- Cover for one side of a robot's upper arm; two close round it. One shape should serve both sides of both arms: 240 a year.
- Datum: middle of the arm; y along it, z out from the plane where the halves meet, x away from the body.
- Joint axes run along z at y = ±60.
- Inside: a metal plate from z = 23.5 to 26.5, 32 wide with round ends about both axes, with M3 threads at (3.6, ±25).
- Between the plates the neighbouring joints turn: up to 23 from their axes, and to z = 22.7.
- Near the arm's ends, the forearm starts 27 from its axis and the shoulder cap 36 from its own.
- A cable leaves the plate at both axes and reaches z = 39.
- The plates carry the arm; the cover sees a visitor's grip, about 35 N.

The plates do the structural work, so this is a light shell: PA12 printed in powder, 2.5 mm thick, painted. The shape is the same from end to end, so a single part fits all four places.

The outline is 48 mm wide with round ends of 24 mm radius about the joint axes, which turn 3 mm clear of the forearm. It bows outward by 4.5 mm in the middle; on the inner side the plate still has 1 mm of room. The depth is 46 mm, which puts the inside at 43.5 mm and leaves the cable over 4 mm. Outer edges have a 10 mm radius, as people touch them.

From 31 mm either side of the middle, the shell is cut away up to z = 23.8 mm. This makes the fork in which the neighbouring joints turn with 1.1 mm to spare.

Two 10 mm bosses stand on the plate at its threads. The seats for their screw heads lie 2.5 mm below the surface. The meeting edge is cut back by 0.2 mm, so the halves seat on the plates and not on each other.

CAD program (CadQuery, mm):

```python
"""Upper arm half. About the arm's middle, with its cheek toward +z; all four halves are alike."""

import cadquery as cq

UPPER_ARM = 120
MEDIUM = 3.04
WALL = 2.5  # printed covers
CLEAR = {2.5: 2.9, 3: 3.4, 4: 4.5, 5: 5.5, 6: 6.6}
SEAM_GAP = 0.2
HORN_FACE = 23.5
ARM_W, ARM_DEPTH, ARM_BOW, ARM_EDGE, NOTCH = 48, 92, 4.5, 10, 29
ARM_SCREWS, ARM_SCREW_SEAT = (35, 85), 43.5

LINK_FACE = HORN_FACE + MEDIUM
ARM_SCREW_POINTS = [(ARM_BOW * 0.8, UPPER_ARM / 2 - down) for down in ARM_SCREWS]


def bowed_slot(width, height, edge):
    """A round-ended slot along the arm's bowed spine, with its top edge rounded."""
    r, end = width / 2, UPPER_ARM / 2
    spine_radius = (end**2 + ARM_BOW**2) / (2 * ARM_BOW)
    # across the spine at its upper end
    dx, dy = r * (spine_radius - ARM_BOW) / spine_radius, r * end / spine_radius
    return (
        cq.Workplane("XY")
        .moveTo(dx, -end - dy)
        .threePointArc((ARM_BOW + r, 0), (dx, end + dy))
        .threePointArc((-dy, end + dx), (-dx, end - dy))
        .threePointArc((ARM_BOW - r, 0), (-dx, -end + dy))
        .threePointArc((-dy, -end - dx), (dx, -end - dy))
        .close()
        .extrude(height)
        .faces(">Z")
        .edges()
        .fillet(edge)
    )


waist = UPPER_ARM / 2 - NOTCH
room = bowed_slot(ARM_W - 2 * WALL, ARM_DEPTH / 2 - WALL, ARM_EDGE - WALL)

# the fork at each end
fork = (
    cq.Workplane("XY")
    .pushPoints([(0, way * (waist + UPPER_ARM) / 2) for way in (-1, 1)])
    .box(2 * ARM_W, UPPER_ARM - waist, HORN_FACE + 0.3, centered=(True, True, False))
)
seam = cq.Workplane("XY").box(2 * ARM_W, 2 * UPPER_ARM, SEAM_GAP, centered=(True, True, False))
bosses = (
    cq.Workplane("XY", origin=(0, 0, LINK_FACE))
    .pushPoints(ARM_SCREW_POINTS)
    .circle(10 / 2)
    .extrude(ARM_DEPTH / 2 - LINK_FACE - 1)
)

half = (
    bowed_slot(ARM_W, ARM_DEPTH / 2, ARM_EDGE)
    .cut(room)
    .cut(fork)
    .cut(seam)
    .union(bosses)
    .copyWorkplane(cq.Workplane("XY", origin=(0, 0, ARM_DEPTH / 2)))
    .pushPoints(ARM_SCREW_POINTS)
    .cboreHole(CLEAR[3], 6.2, ARM_DEPTH / 2 - ARM_SCREW_SEAT)
)

result = half
```
